- Closes most of the round window in the hub of a robot's cast upper arm, and leaves a way in for a cable harness.
- The window is 160 mm in diameter. Round it lies a flat machined rim out to 220 mm, which can be drilled and tapped.
- The harness is 22 mm thick and enters along the hub's axis. It is threaded through with its plugs after the cover is on, and needs at least 100 mm of clear opening.
- A rubber grommet will line the opening. It fits sheet 3 mm thick and takes 3 mm of radius.
- The arm swings through 260° about the hub's axis, and the harness twists in the opening.
- A grease plug on the axis, 82 mm inside, must stay within reach.
- No load but knocks. Water spray.
- 300 a year.

Nothing loads this cover, so it is a flat ring, laser-cut from 3 mm S235 to suit the grommet, then tumbled and painted.

The opening is central, because there the harness only twists as the arm swings and is not dragged sideways. I cut it to 116 mm. With the grommet in place 110 mm stay clear, enough for the plugs and for a key on the grease plug.

The outside is 196 mm, which overlaps the rim by 18 mm all round and stays 12 mm inside its edge. Six 5.5 mm holes for M5 screws lie on a 180 mm circle. Their centres are 10 mm outside the window, so the threads stand in solid metal, and 8 mm from the cover's edge.

CAD program (FreeCAD, mm):

```python
"""Shoulder cover."""

import math

import FreeCAD as App
import Part
from FreeCAD import Vector

CLEARANCE = {3: 3.4, 4: 4.5, 5: 5.5, 6: 6.6, 8: 9, 10: 11, 12: 13.5, 16: 17.5}


def flat_ring(d, bore, t, pcd, count, screw):
    ring = Part.makeCylinder(d / 2, t)
    holes = [Part.makeCylinder(bore / 2, t)]
    for i in range(count):
        angle = math.radians(180 / count + i * 360 / count)
        centre = Vector(pcd / 2 * math.cos(angle), pcd / 2 * math.sin(angle), 0)
        holes.append(Part.makeCylinder(CLEARANCE[screw] / 2, t, centre))
    return ring.cut(holes)


HUB_COVER_2 = dict(d=196, bore=116, t=3, pcd=180, count=6, screw=5)

result = flat_ring(**HUB_COVER_2)
Part.show(result)
```
